Design the top cover of a floor machine's electronics bay. Measure from the machine's middle, back from the rear face of a cross beam, and up from the shoulders of the two end plates. The beam's top is at 20 mm, and the cover should be level with it. The shoulders span 490 to 500 mm each side and have M4 threads at ±495, at 28, 123 and 218 mm back. The back panel's outer face is at 250 mm, its top edge at shoulder height. A 914 x 182 mm hatch starts 46 mm back, with M4 screws at ±445, 62 and 212 mm back; hands must reach the units below. Leads pass 24 mm back through M20 glands at -420, -305, -262 and +420 and an M12 gland at -378. An earth wire needs an M4 stud at the rear, at -400. Yearly need: 200.

One sheet of 1.5 mm 5052, laser-cut and bent, does the whole job without tooling. Its ends step down 18.5 mm and turn outward onto the shoulders, where three M4 screws each side hold it. That puts the top level with the beam.

Front and rear edges are bent down as well. They stiffen a top that is 948 mm long and has most of its middle cut away, and the rear one closes the bay down to 0.5 mm above the back panel. It also has the hole for the earth stud. The end steps are bent before the long edges.

The opening is 860 x 158 mm. It leaves the hatch a lap of 27 mm at the ends, wide enough for four clinch nuts, and 12 mm along the sides. The gland holes, 20.3 and 12.3 mm, sit in the strip between beam and hatch, so the leads stay in place when the hatch comes off.

The model, in FreeCAD:

```python
"""Deck. The raised top, stepped down to the end plates, with the opening of the hatch.

The cross beam's rear face lies at y = 72, the shoulders of the end plates at z = 177.
"""

import math

import FreeCAD as App
import Part
from FreeCAD import Vector


def pair(u, *vs):
    """Points left and right of the middle."""
    return [(s * u, v) for s in (-1, 1) for v in vs]


CLEAR = {3: 3.4, 4: 4.5, 5: 5.5, 6: 6.6}
CLINCH_HOLE = {3: 4.2, 4: 5.4}
COVER_T = 1.5
LEAD_IN = 0.5
BODY_HALF, PLATE_T = 500, 10
BODY_FRONT, BODY_BACK = 12, 322
SHOULDER_Z = 177
DECK_Z = 197
CELL, SEAT_CELLS = 20, 3  # 20 series T-slot profile
SEAT_BACK = BODY_FRONT + SEAT_CELLS * CELL
DECK_HALF, DECK_FRONT = 474, SEAT_BACK + 0.5
DECK_SCREWS = pair(BODY_HALF - PLATE_T / 2, 100, 195, 290)
HATCH_HALF, HATCH_Y, HATCH_LAP = 457, (118, 300), (27, 12)
HATCH_SCREWS = pair(445, 134, 284)
GLANDS = dict(servo=(-420, 96), pump=(-378, 96), power=(-305, 96), data=(-262, 96), screen=(420, 96))
GLAND_SIZES = {"Gland": (20, 26, 6, [at for name, at in GLANDS.items() if name != "pump"]), "Pump gland": (12, 17, 3, [GLANDS["pump"]])}  # thread, flats, cable, places
DECK_EARTH_AT = (-400, 185.5)


def side(x):
    """Profiles in y and z, facing right."""
    return App.Placement(Vector(x, 0, 0), App.Rotation(Vector(1, 1, 1), 120))


def front(y):
    """Profiles in x and z, facing forward."""
    return App.Placement(Vector(0, y, 0), App.Rotation(Vector(1, 0, 0), 90))


def level(z):
    """Profiles in x and y, facing up."""
    return App.Placement(Vector(0, 0, z), App.Rotation())


def outline(corners):
    """A polygon; a corner's third number is its radius, for square corners."""
    points = [Vector(c[0], c[1], 0) for c in corners]
    arcs = []
    for i, (u, v, *radius) in enumerate(corners):
        point = points[i]
        r = radius[0] if radius else 0
        back = (points[i - 1] - point).normalize()
        ahead = (points[(i + 1) % len(points)] - point).normalize()
        middle = point + (back + ahead) * (r * (1 - math.sqrt(0.5)))
        arcs.append((r, point + back * r, middle, point + ahead * r))
    edges = []
    for i, (r, start, middle, end) in enumerate(arcs):
        edges.append(Part.LineSegment(arcs[i - 1][3], start).toShape())
        if r:
            edges.append(Part.Arc(start, middle, end).toShape())
    return Part.Face(Part.Wire(edges))


def rectangle(us, vs, radius):
    """A rectangle between two pairs of limits."""
    return outline([(us[i], vs[j], radius) for i, j in ((0, 0), (1, 0), (1, 1), (0, 1))])


def bent(path, t):
    """The section of a sheet bent along a path; the metal lies left of the path."""
    points = [Vector(u, v, 0) for u, v in path]
    ways = [(b - a).normalize() for a, b in zip(points, points[1:])]
    near, far = [], []
    for point, a, b in zip(points, ways[:1] + ways, ways + ways[-1:]):
        other = point + Vector(-a.y - b.y, a.x + b.x, 0) * (t / (1 + a.dot(b)))
        turn = a.cross(b).z
        radii = ([2 * t], [t]) if turn > 1e-6 else ([t], [2 * t]) if turn < -1e-6 else ([], [])
        near.append((point.x, point.y, *radii[0]))
        far.append((other.x, other.y, *radii[1]))
    return outline(near + far[::-1])


def extrude(plane, face, amount):
    """A profile placed on a plane and extruded along its normal."""
    return face.extrude(Vector(0, 0, amount)).transformed(plane.toMatrix())


def holes(plane, points, d, depth):
    """Cutters for holes, reaching to the depth on both sides of a face."""
    return [Part.makeCylinder(d / 2, 2 * depth, Vector(u, v, -depth)).transformed(plane.toMatrix()) for u, v in points]


flange, bend = SHOULDER_Z + COVER_T, 2 * COVER_T
step = [(BODY_HALF + 1, flange), (DECK_HALF, flange), (DECK_HALF, DECK_Z)]
across = extrude(front(BODY_BACK - bend), bent(step + [(-x, z) for x, z in step[::-1]], COVER_T), BODY_BACK - DECK_FRONT - 2 * bend)
along = extrude(
    side(bend - DECK_HALF),
    bent([(BODY_BACK, SHOULDER_Z + LEAD_IN), (BODY_BACK, DECK_Z), (DECK_FRONT, DECK_Z), (DECK_FRONT, SHOULDER_Z + LEAD_IN)], COVER_T),
    2 * (DECK_HALF - bend),
)
part = across.fuse(along).removeSplitter()

opening = rectangle((HATCH_LAP[0] - HATCH_HALF, HATCH_HALF - HATCH_LAP[0]), (HATCH_Y[0] + HATCH_LAP[1], HATCH_Y[1] - HATCH_LAP[1]), 8)
cutters = [extrude(level(DECK_Z), opening, -COVER_T)]
cutters += holes(level(DECK_Z), HATCH_SCREWS, CLINCH_HOLE[4], COVER_T)
for d, *_, points in GLAND_SIZES.values():
    cutters += holes(level(DECK_Z), points, d + 0.3, COVER_T)
cutters += holes(level(flange), DECK_SCREWS, CLEAR[4], COVER_T)
cutters += holes(front(BODY_BACK), [DECK_EARTH_AT], CLEAR[4], COVER_T)

result = part.cut(cutters)
Part.show(result)
```
